- Ends a bundle of five glass-fibre rods, 2 mm each and 5.4 mm across together, which arches over a robot and holds its hoses up.
- The rods are glued in for good; the ended bundle must be removable from its holder.
- Holder: a plastic block with a blind socket, 8 mm in diameter and 16 mm deep. An M3 set screw enters from the side, 10 mm below the socket's mouth.
- The arch bends the bundle at the mouth with up to 0.65 N m, and the direction changes as the robot moves.
- Damp air, occasional salty drips.
- Needed: 80 a year.

Glass fibre can't take a set screw's point, so the rods need a metal skin. I turn it from 303 stainless bar, which cuts cleanly and stands the damp.

The outside is 7.9 mm, a sliding fit in the socket, and the length of 16 mm fills it. The bore is 5.5 mm, 0.1 mm wider than the bundle, and glue fills the gaps between the rods. It goes right through, so trapped air gets out while the rods are pushed in.

A groove 4 mm wide, centred 10 mm below the mouth, takes the set screw at any angle and keeps the ferrule from pulling out. Its root is 7.1 mm, so 0.8 mm of wall remains. Even there 650 N mm gives only 650 / 22.5 = 29 MPa. The mouth is countersunk by 0.4 mm, since the rods bend right there and a sharp edge would cut into them.

CAD program (OpenSCAD, mm):

```openscad
/*
Carrier ferrule. The bundle's rods are glued into it, and a set screw in its groove keeps it in the holder.

It stands on the socket's floor at z = 0, and its mouth is at z = 16.
*/

$fn = 96;

LEAD_IN = 0.4; // countersink at the mouth
CAP_H = 20; // the holder's thickness along the socket; the set screw enters at half of it
FERRULE_D = 7.9;
FERRULE_L = 16;
FERRULE_BORE = 5.5;
FERRULE_GROOVE = [7.1, 4]; // root diameter, width
eps = 0.01;

module groove() {
    root = FERRULE_GROOVE[0];
    width = FERRULE_GROOVE[1];
    translate([0, 0, FERRULE_L - CAP_H / 2 - width / 2])
        linear_extrude(width)
            difference() {
                circle(d = FERRULE_D + 1);
                circle(d = root);
            }
}

module bore() {
    translate([0, 0, -eps])
        cylinder(d = FERRULE_BORE, h = FERRULE_L + 2 * eps);
    translate([0, 0, FERRULE_L - LEAD_IN - eps])
        cylinder(r1 = FERRULE_BORE / 2 - eps, r2 = FERRULE_BORE / 2 + LEAD_IN + eps, h = LEAD_IN + 2 * eps);
}

difference() {
    cylinder(d = FERRULE_D, h = FERRULE_L);
    groove();
    bore();
}
```
